The hard inside of a hand grip for garden shears, two per tool and 200,000 a year. It goes on the end of a powder-coated flat-oval steel tube, 28 × 16 mm, and must neither turn nor pull off in use; no screw or glue, please. Measured forward from the tube's end, the first 150 mm of tube are free.

A gloved hand pushes sideways with 200 N at the grip's middle and pulls back to open the tool, so it must not slide off the end. A soft skin, 1.2 mm thick along the shaft, will be moulded over the part in two pads, one under the palm and one under the fingers. The pads need to lie flush and to be joined to each other. The tube's coat varies in thickness, and the tool is used wet.

Holding a coated tube without screw or glue means an interference that tolerates the coat. The drafted bore clears the tube, and four ridges 2 mm wide stand 0.2 mm tight a side along 98 mm of it, with a 6 mm lead-in. The core is driven on until the tube's end meets a step 33 mm from the rear.

It is PP, injection moulded over a long slide; PP gives a little under the ridges and stands water. The shaft is 35 × 23 mm. The rear end hooks inward by 4.5 mm and the slanted front flares to 37 mm, so the hand stays between them. The hook is cored out to avoid a thick lump.

Recesses 1.2 mm deep take the pads and leave a stripe of core about 10 mm wide between them. At least 1.3 mm of wall remains below. A 3 mm hole from the rear end lets the two pads join.

The model, in FreeCAD:

```python
"""Grip core. x = 0 is its rear end, so the tube's end comes to x = 33; +y points away from the tool's other handle."""

from math import radians, tan
import FreeCAD as App
import Part
from FreeCAD import Vector

TUBE_W, TUBE_L = 28, 218
TUBE_H = 16
CORE_DRAFT, BORE_PLAY = 0.5, 0.1
RIDGE_W, LEAD = 2, 6  # the plastics hold the tube by ridges with a lead-in
CRUSH = 0.2
COLLAR_WALL = 3
DRAFT = 1
GRIP_X, MOUTH_X, MOUTH_SLANT, MOUTH_R = -254, 143, 25, 1
SHAFT = (-17.5, 17.5, 23)
HOOK = [(0, -20, -12, 3.5), (1, -21.5, -6.5, 7), (3, -22, -2, 11), (6, -21, 2.5, 14.7), (9, -19, 5.8, 17), (12, -18, 8.3, 18.8),
        (18, -17.5, 12, 21), (24, -17.5, 14.8, 22.1), (30, -17.5, 16.5, 22.6), (36, -17.5, 17.3, 22.9), (42, *SHAFT)]
FLARE = [(129, *SHAFT), (134, -17.5, 19.5, 24), (152, -17.2, 16.8, 22.5)]
OUTER_PAD = [(0, -22), (45, -1.5), (114, -1.5), (135, 21)]  # the edges of the skin: arc, line, arc
INNER_PAD = [(12, -20), (32, -11.5), (112, -11.5), (124, -20)]
SKIN_T = 1.2
FLOOR_X = -GRIP_X - COLLAR_WALL - TUBE_L  # the grip is driven on until the tube's end meets this step
HOLLOW = [(7, -11, -3.5, 6), (13, -11.2, 3.8, 11.5), (21, -11.4, 9, 14.2), (FLOOR_X, -11.6, 12, 15.2)]  # cores out the hook
LINK_Y, LINK_D, LINK_L = -14.5, 3, 24  # the hole through which the skin's two pads join
MOUTH = App.Placement(Vector(MOUTH_X, 0, 0), App.Rotation(Vector(0, 0, 1), -MOUTH_SLANT))


def oval(x, inner, outer, thick):
    r = thick / 2
    a, b = Vector(x, inner + r, r), Vector(x, outer - r, r)
    c, d = Vector(x, outer - r, -r), Vector(x, inner + r, -r)
    return Part.Wire([
        Part.LineSegment(a, b).toShape(),
        Part.Arc(b, Vector(x, outer, 0), c).toShape(),
        Part.LineSegment(c, d).toShape(),
        Part.Arc(d, Vector(x, inner, 0), a).toShape(),
    ])


def ovals(rows, ruled=False):
    return Part.makeLoft([oval(*row) for row in rows], True, ruled, False, 8)


def shrunk(x, by):
    """The tube's section at x as a row, smaller all round by so much."""
    return x, by - TUBE_W / 2, TUBE_W / 2 - by, TUBE_H - 2 * by


def socket(floor, ridge_end, mouth, tight):
    """The drafted bore that takes the tube, with four ridges that grip it and run out as a lead-in."""
    def drafted(x):
        return shrunk(x, -BORE_PLAY - (x - floor) * tan(radians(CORE_DRAFT)))

    run_out = ridge_end + LEAD
    ridges = []
    for side, turn in ((1, 45), (1, -45), (-1, 135), (-1, -135)):
        ridge = Part.makeBox(run_out - floor, TUBE_H, RIDGE_W, Vector(0, 0, -RIDGE_W / 2))
        ridge.Placement = App.Placement(
            Vector(floor, side * (TUBE_W - TUBE_H) / 2, 0), App.Rotation(Vector(1, 0, 0), turn)
        )
        ridges.append(ridge)
    ridges = ridges[0].multiFuse(ridges[1:])
    ridges = ridges.cut(ovals([shrunk(floor, tight), shrunk(ridge_end, tight), (run_out, *drafted(mouth)[1:])], ruled=True))
    return ovals([drafted(floor), drafted(mouth)], ruled=True).cut(ridges)


def grip_body():
    """The outside of core and skin together."""
    beyond = Part.makeBox(2 * SHAFT[2], 4 * SHAFT[2], 4 * SHAFT[2], Vector(0, -2 * SHAFT[2], -2 * SHAFT[2]))
    beyond.Placement = MOUTH
    body = ovals(HOOK).fuse(ovals([HOOK[-1], *FLARE], ruled=True)).cut(beyond)
    mouth = min(body.Faces, key=lambda face: face.CenterOfMass.distanceToPoint(MOUTH.Base))
    return body.makeFillet(MOUTH_R, mouth.Edges)


def link():
    return Part.makeCylinder(LINK_D / 2, LINK_L, Vector(-1, LINK_Y, 0), Vector(1, 0, 0))


def tangent_arc(start, end):
    """An arc of less than a half turn that leaves start along x."""
    chord = end - start
    r = chord.dot(chord) / (2 * chord.y)
    centre = start + Vector(0, r, 0)
    middle = centre + ((start + end) * 0.5 - centre).normalize() * abs(r)
    return Part.Arc(start, middle, end).toShape()


def pads():
    """The outlines of the skin's two pads, right through the grip."""
    prisms = []
    for outline, beyond in ((OUTER_PAD, [(-SHAFT[2], OUTER_PAD[3][1])]), (INNER_PAD, [])):
        a, b, c, d = [Vector(x, y, -SHAFT[2]) for x, y in outline]
        wire = Part.Wire([
            tangent_arc(b, a),
            Part.LineSegment(b, c).toShape(),
            tangent_arc(c, d),
            *Part.makePolygon([d, *[Vector(x, y, -SHAFT[2]) for x, y in beyond], a]).Edges,
        ])
        prisms.append(Part.Face(wire).extrude(Vector(0, 0, 2 * SHAFT[2])))
    return prisms[0].fuse(prisms[1])


def pad_room():
    """Where the pads lie: inside their outlines and outside the core's sunken faces."""
    sunk = [(x + SKIN_T * (1 - x / HOOK[-1][0]), a + SKIN_T, b - SKIN_T, t - 2 * SKIN_T) for x, a, b, t in HOOK]
    length, width, height = LINK_L - INNER_PAD[0][0], SHAFT[2], SHAFT[2] / 2
    sections = []
    for z in (-height, 0, height):
        grow = abs(z) * tan(radians(DRAFT))
        corner = Vector(LINK_L - length - grow, LINK_Y + LINK_D / 2 + 0.2 - width - grow, z)
        sections.append(Part.makePlane(length + 2 * grow, width + 2 * grow, corner).OuterWire)
    deeper = Part.makeLoft(sections, True, True)  # the inner pad is deeper where the link meets it
    under = ovals(sunk).fuse(ovals([sunk[-1], (MOUTH_X, *sunk[-1][1:])])).cut(deeper)
    return pads().cut(under)


def grip_bore():
    return socket(FLOOR_X, MOUTH_X - 2 * LEAD, FLARE[-1][0] + 1, CRUSH).fuse(ovals(HOLLOW, ruled=True))


result = grip_body().cut(pad_room()).cut(link()).cut(grip_bore()).removeSplitter()
Part.show(result)
```
